- Links a clutch cable's eyelet to the hand lever of a motorcycle.
- Lever: two feet with 9.5 mm bores in line, 5 mm apart, 17.8 mm over their outer faces.
- Eyelet: steel, 4.5 mm thick, bored 9.5 mm, lying between the feet. It turns 28.8° against the lever at each pull and must turn freely, or the wire bends and breaks.
- Two fixed walls, 18 mm apart, cover the ends of the bores once the lever is in place.
- Cable load: 400 N in use, 1,060 N if the cable seizes.
- Wet, and not greased again after fitting.
- The cable's fitter must be able to push the part out and in by hand.
- 12,000 a year.

The eyelet has to turn on this pin for years without fresh grease, so I mould it in PA6. At 9.3 mm across it slips by hand into the 9.5 mm bores. Swollen by 2% it would be 9.49 mm, which only just still fits.

The walls at both ends hold it, so it needs no head or clip. It is 16.8 mm long. That leaves 1.2 mm between the walls for swelling and for a gate stub on one end.

A tapered core of 3.9 to 4.5 mm keeps the wall near 2.5 mm, which moulds without sinks. The thinnest section still has 52 mm², so a seized cable shears it with 1,060 / (2 × 52) = 10 MPa. In use the eyelet presses with 400 / (9.3 × 4.5) = 9.6 MPa. Both ends are chamfered by 0.5 mm to find the bores.

The part in CadQuery (millimetres):

```python
"""Anchor pin."""

import cadquery as cq

ANCHOR_D, ANCHOR_CORE, ANCHOR_L = 9.3, 4.5, 16.8  # its end play leaves room for the gate's stub on one end

pin = (
    cq.Workplane("XY")
    .circle(ANCHOR_D / 2)
    .extrude(ANCHOR_L / 2, both=True)
    .edges("%CIRCLE")
    .chamfer(0.5)
)

core = (
    cq.Workplane("XZ")
    .polyline([
        (0, -ANCHOR_L / 2),
        (ANCHOR_CORE / 2 - 0.3, -ANCHOR_L / 2),
        (ANCHOR_CORE / 2, ANCHOR_L / 2),
        (0, ANCHOR_L / 2),
    ])
    .close()
    .revolve(360, (0, 0, 0), (0, 1, 0))
)

result = pin.cut(core)
```
